Between a greased strain wave gear and the motor behind it there has to be a wall that keeps the grease in. Measured from the gear's rear face, which is a ring of 86 mm bore and 110 mm outside, the motor's coils begin 2.6 mm away; toward the gear there is free room 62 mm across. A shaft with a 35 mm neck runs through at 3,030 rpm and needs a 35 x 45 x 4 mm shaft seal. Twelve M4 screws on a 102 mm circle clamp gear, wall and motor flange into a 110 mm bore, and the joint's 150 N m pass through that stack. The need is 600 a year.

With 2.6 mm to the coils, the wall itself can only be thin: 1.6 mm, which leaves 1 mm free. The 4 mm seal does not fit in that, so its seat is a hub that reaches into the gear. The hub is 49 mm across, well inside the 62 mm room, and a 1 mm lip behind the seal stops it from moving toward the motor.

The disc is part of the clamped stack, so it is solid aluminium out to its rim and has twelve 4.5 mm holes. The rim is 0.07 mm smaller than the bore, which centres the seal on the shaft.

A 0.75 mm groove, up to 94 mm across, takes an O-ring of 1 mm cord against the gear's face and squeezes it by a quarter. Everything is round about one axis, so the cover is turned and parted off the bar; groove and screw holes are milled.

The part in OpenSCAD (millimetres):

```openscad
// Large gear cover. The wall between the gear's grease and the motor: clamped on the flexspline's brim, it holds the shaft seal.
//
// The brim's back is the gear's rear face; it lies at z = -20, and +z points to the motor.

$fn = 240;
eps = 0.01;

SPIGOT_PLAY = 0.07;
LEAD_IN = 0.5;
CLEARANCE = 4.5;  // hole for an M4 screw
FACE_GROOVE = 0.75;

// strain wave gear, hat type, with its crossed roller bearing
gear_d = 110;
gear_pcd = 102;
gear_screws = 12;
race_w = 22;
brim_t = 2;
spline_z = -55;
spline_w = 11;

// what keeps the grease in: shaft seal (bore, outside, width), and the outside of the O-ring on the brim
seal = [35, 45, 4];
brim_ring_d = 94;

COVER_T = 1.6;
SEAL_LIP = 1;
COVER_GROOVE = 2.5;

race_z = spline_z + spline_w;
brim_z = race_z + race_w;
cover_z = brim_z + brim_t;
carrier_z = cover_z + COVER_T;
seal_z = carrier_z - SEAL_LIP - seal[2];

function xy(p) = [p[0], p[1]];
function toward(a, b, d) = a + d * (b - a) / norm(b - a);

// The corners (r, z) of a closed half section; a third number breaks that corner by so much.
function chamfered(points) = let (n = len(points)) [
    for (i = [0 : n - 1])
        let (
            here = xy(points[i]),
            others = [xy(points[(i + n - 1) % n]), xy(points[(i + 1) % n])]
        )
        each len(points[i]) == 3
            ? [for (other = others) toward(here, other, points[i][2])]
            : [here]
];

module ring(bore, outside, z0, z1) {
    rotate_extrude()
        translate([bore / 2, z0])
            square([(outside - bore) / 2, z1 - z0]);
}

module gear_screw_places(z) {
    for (k = [0 : gear_screws - 1])
        rotate([0, 0, (180 + 360 * k) / gear_screws])
            translate([gear_pcd / 2, 0, z])
                children();
}

module cover_section() {
    seat = seal[1] / 2;
    rim = (gear_d - SPIGOT_PLAY) / 2;
    lip = carrier_z - SEAL_LIP;
    polygon(chamfered([
        [seat, seal_z, LEAD_IN],
        [seat + 2, seal_z, 0.3],
        [seat + 2, cover_z],
        [rim, cover_z, 0.3],
        [rim, carrier_z],
        [seat - 2, carrier_z],
        [seat - 2, lip],
        [seat, lip]
    ]));
}

module cover() {
    difference() {
        rotate_extrude() cover_section();
        ring(brim_ring_d - 2 * COVER_GROOVE, brim_ring_d, cover_z - eps, cover_z + FACE_GROOVE);
        gear_screw_places(cover_z - eps)
            cylinder(d = CLEARANCE, h = COVER_T + 2 * eps);
    }
}

cover();
```
